A 33 kg capacitor bank stands on a bolted frame in a factory cubicle. This part runs front to back along each side, ties the front and back cross members together and passes their load to the floor.

Datum: midway between its two bolts, on the bolt line.
- M10 bolts 145 mm to the front and back pass down through cross member, this part and cubicle floor.
- The cross members lie on top of it, 129 to 167 mm from the datum. Their ends stand 16 mm outboard of the bolt line.
- Under each bolt is an M10 nut, 17 mm square and 8 mm high. It rests on the floor, out of a spanner's reach, and must not turn.
- Each corner carries 33 x 9.81 / 4 = 81 N.
- The capacitor cases begin 22 mm inboard of the bolt line.
- Indoors, 0 to 45 °C.
- 600 a year.

Two flat seats, one bolt line and only 8 mm of space below suit a stock angle with its second leg pointing up. It is 38.1 x 38.1 x 4 mm mild steel, sawn, drilled and painted black. Mild steel also lets the nuts be welded on, so they can't turn.

- The holes are 25 mm from the heel. The cross members end 16 mm outboard of them, which leaves 9 mm: 4 mm for the upright leg and 5 mm for the rolled root.
- A 17 mm nut then reaches 33.5 mm from the heel. A 30 mm leg would leave it overhanging.
- At 343 mm long, the part runs 4.5 mm past each cross member.
- Each cross member lies straight above a nut, so the 81 N presses through the joint and doesn't bend the angle.
- The holes are 11 mm, for M10 bolts.

CAD program (OpenSCAD, mm):

```openscad
// Side angle. x runs front to back from midway between the bolts, as in the brief.
// y = 0 is the heel, 25 mm outboard of the brief's datum; z = 0 is the underside.

$fn = 96;

ANGLE = 38.1;
ANGLE_T = 4;
FRAME_W = 384;
SIDE_L = 343;
CORNER_X = 167;
BOLT_Y = 145;
M10_HOLE = 11;
SIDE_HOLES = [for (s = [-1, 1]) [s * BOLT_Y, FRAME_W / 2 - CORNER_X, M10_HOLE]];
eps = 0.01;

module angle(length, holes) {
    difference() {
        rotate([90, 0, 90])
            linear_extrude(length, center = true)
                union() {
                    square([ANGLE, ANGLE_T]);
                    square([ANGLE_T, ANGLE]);
                }
        for (h = holes)
            translate([h[0], h[1], -eps])
                cylinder(d = h[2], h = ANGLE_T + 2 * eps);
    }
}

angle(SIDE_L, SIDE_HOLES);
```
